A gripper needs 8,000 of these a year, right and left. Each swings from 6° past parallel to 90° open and carries a customer's finger. Datum: the swing axis at mid-height; the gripper's centre line is 5.5 mm inboard.
- Pinion: 6.75 mm long, on the axis. The jaw must seat on both its ends.
- Shaft: 3.01 mm square with corners cut to 3.9 mm, 11 mm long, pressed through pinion and jaw; it transmits the torque.
- Fixed tongue between: 6.64 mm over its bearings, with a rim 6.5 mm from the axis. Its nose flank runs straight from 3.5 mm outboard, 5.5 mm forward, to 3.0 mm inboard, 9.6 mm forward.
- Shoulder: 5.7 mm behind the axis when open.
- Caps: one over each end of the hub, on the axis, 10 mm across. The skirt is 8.8 mm inside and 1.5 mm deep, open over 85° for the arm.
- Finger: foot 6.7 mm wide, one M2.5 screw; it must not turn.
- Loads at rest: 14 N along the gripper at the screw, 0.5 N·m about the axis.
- Room: 24 mm from the axis, 12 mm high. Gap between parallel jaws at least 10 mm.
- Dies without slides.

At 8,000 a year the outline is worth casting, so I die-cast the jaw in A380 and nickel-plate it. It is symmetrical about mid-height, and one casting turned over serves both sides. Draft of 1° runs both ways from the plane of the inner lips.

The fork is milled to 6.8 mm, 0.05 mm wider than the pinion, and the ears are drawn in as the shaft is pressed. Its root lies 8.5 mm from the axis, which still clears the tongue's nose by 0.4 mm at 6° past parallel.

The square is broached to 2.99 mm with R0.2 corners, because sharp ones could crack a casting under a press fit. Two ears of 2.1 mm take the 0.5 N·m at about 75 MPa, less than half of yield.

The arm is 4.8 mm deep and clears the shoulder by 0.9 mm when open. A channel 6.8 mm wide and 0.4 mm deep on both faces holds the finger's foot square. The M2.5 thread has 4 mm of web, 18.5 mm from the axis.

The model, in FreeCAD:

```python
"""Jaw."""

import math
import FreeCAD as App
import Part
from FreeCAD import Vector

JAW_TIP = -21.3
EDGE = 0.2
LEAD = 0.3  # lead-in chamfers
DRAFT = 1  # degrees, on the casting
JAW_H, JAW_W, WEB, FORK, FORK_ROOT = 11, 4.8, 4, 6.8, -8.5
CHANNEL = (JAW_W - WEB) / 2
HUB_R = 4.3  # under the cap
THROAT_R, THROAT_AT, HEEL_Y, JAW_EDGE_R = 4, -99, -1.5, 0.3
FINGER_M, FINGER_Y = 2.5, -18.5  # M2.5 for the user's finger, which the channel keeps square
DIMPLE_D, DIMPLE_DEPTH, DIMPLE_DRAFT, DIMPLE_YS = 2.5, 0.3, 10, (-15, -11.5)
SQUARE = 3
JAW_SQUARE = 2.99
JAW_SQUARE_R = 0.2  # rounded corners keep the die-cast ears from cracking over the pressed shaft
SQUARE_PILOT = 2.9
CAP_D = 10


def polar(r, angle):
    return Vector(r * math.cos(math.radians(angle)), r * math.sin(math.radians(angle)), 0)


def countersunk_hole(radius, sink_radius, length, start, axis):
    """A hole with a 90 degree countersink at both ends. The sinks run on past the ends by LEAD."""
    sink = sink_radius + LEAD
    return Part.makeCylinder(radius, length, start, axis).multiFuse([
        Part.makeCone(sink, 0, sink, start - axis * LEAD, axis),
        Part.makeCone(sink, 0, sink, start + axis * (length + LEAD), axis * -1),
    ])


def jaw_form():
    """The right jaw without its holes. Its draft runs both ways from x = 0, the plane of the inner lips."""
    slope = math.tan(math.radians(DRAFT))
    throat_y = -math.sqrt((HUB_R + THROAT_R) ** 2 - THROAT_R ** 2)
    throat, neck = polar(CAP_D / 2, THROAT_AT), polar(HUB_R, THROAT_AT)
    heel = polar(HUB_R, math.degrees(math.atan2(HEEL_Y, JAW_W)))
    lip = Vector(0, throat_y, 0)
    chord = lip - throat
    sagitta = THROAT_R - math.sqrt(THROAT_R ** 2 - (chord.Length / 2) ** 2)
    throat_mid = (throat + lip) * 0.5 + Vector(-chord.y, chord.x, 0) * (sagitta / chord.Length)
    arm = Part.makePolygon([
        lip,
        Vector(0, JAW_TIP, 0),
        Vector(JAW_W, JAW_TIP + JAW_W * slope, 0),
        Vector(JAW_W, HEEL_Y, 0),
        heel,
    ])
    outline = Part.Wire(arm.Edges + [
        Part.Arc(heel, Vector(0, HUB_R, 0), neck).toShape(),
        Part.LineSegment(neck, throat).toShape(),
        Part.Arc(throat, throat_mid, lip).toShape(),
    ])
    outline.translate(Vector(0, 0, -JAW_H))
    jaw = Part.Face(outline).extrude(Vector(0, 0, 2 * JAW_H))

    # Outer cheeks, drafted both ways from the parting
    low = JAW_H / 2 - JAW_H * slope
    section = [(JAW_H, -low), (JAW_H, low), (0, JAW_H / 2), (-JAW_H, low), (-JAW_H, -low), (0, -JAW_H / 2)]
    points = [Vector(x, 2 * JAW_TIP, z) for x, z in section]
    cheeks = Part.Face(Part.makePolygon(points + points[:1])).extrude(Vector(0, -4 * JAW_TIP, 0))
    jaw = jaw.common(cheeks)

    # The arm's edges are rounded, from the tip to the cap
    jaw = jaw.makeFillet(JAW_EDGE_R, [e for e in jaw.Edges if e.CenterOfMass.y < -CAP_D / 2])

    # Fork and finger channels: only the web stays between the cheeks
    channels = Part.makeBox(2 * JAW_H, -4 * JAW_TIP, FORK, Vector(-JAW_H, 2 * JAW_TIP, -FORK / 2))
    web = Part.makeBox(WEB, -JAW_TIP, FORK, Vector(CHANNEL, FORK_ROOT + JAW_TIP, -FORK / 2))
    jaw = jaw.cut(channels.cut(web))

    # Lead-in at the mouth of the fork
    r = FORK / 2 + LEAD
    points = [Vector(-HUB_R, HUB_R + y, z) for y, z in ((r, 0), (0, r), (-r, 0), (0, -r), (r, 0))]
    jaw = jaw.cut(Part.Face(Part.makePolygon(points)).extrude(Vector(2 * HUB_R, 0, 0)))

    # Ejector lands, sunk below the finger's seat
    floor_r = DIMPLE_D / 2 - DIMPLE_DEPTH * math.tan(math.radians(DIMPLE_DRAFT))
    for y in DIMPLE_YS:
        jaw = jaw.cut(Part.makeCone(DIMPLE_D / 2, floor_r, DIMPLE_DEPTH, Vector(CHANNEL, y, 0), Vector(1, 0, 0)))
    return jaw


jaw = jaw_form()

# Square for the shaft
jaw = jaw.cut(countersunk_hole(SQUARE_PILOT / 2, SQUARE / 2 + LEAD, JAW_H, Vector(0, 0, -JAW_H / 2), Vector(0, 0, 1)))
square = Part.makeBox(JAW_SQUARE, JAW_SQUARE, 2 * JAW_H, Vector(-JAW_SQUARE / 2, -JAW_SQUARE / 2, -JAW_H))
square = square.makeFillet(JAW_SQUARE_R, [e for e in square.Edges if e.Length > JAW_H])
jaw = jaw.cut(square)

# Finger thread, countersunk in both channels
jaw = jaw.cut(countersunk_hole(FINGER_M / 2, FINGER_M / 2 + EDGE, WEB, Vector(CHANNEL, FINGER_Y, 0), Vector(1, 0, 0)))

result = jaw
Part.show(result)
```
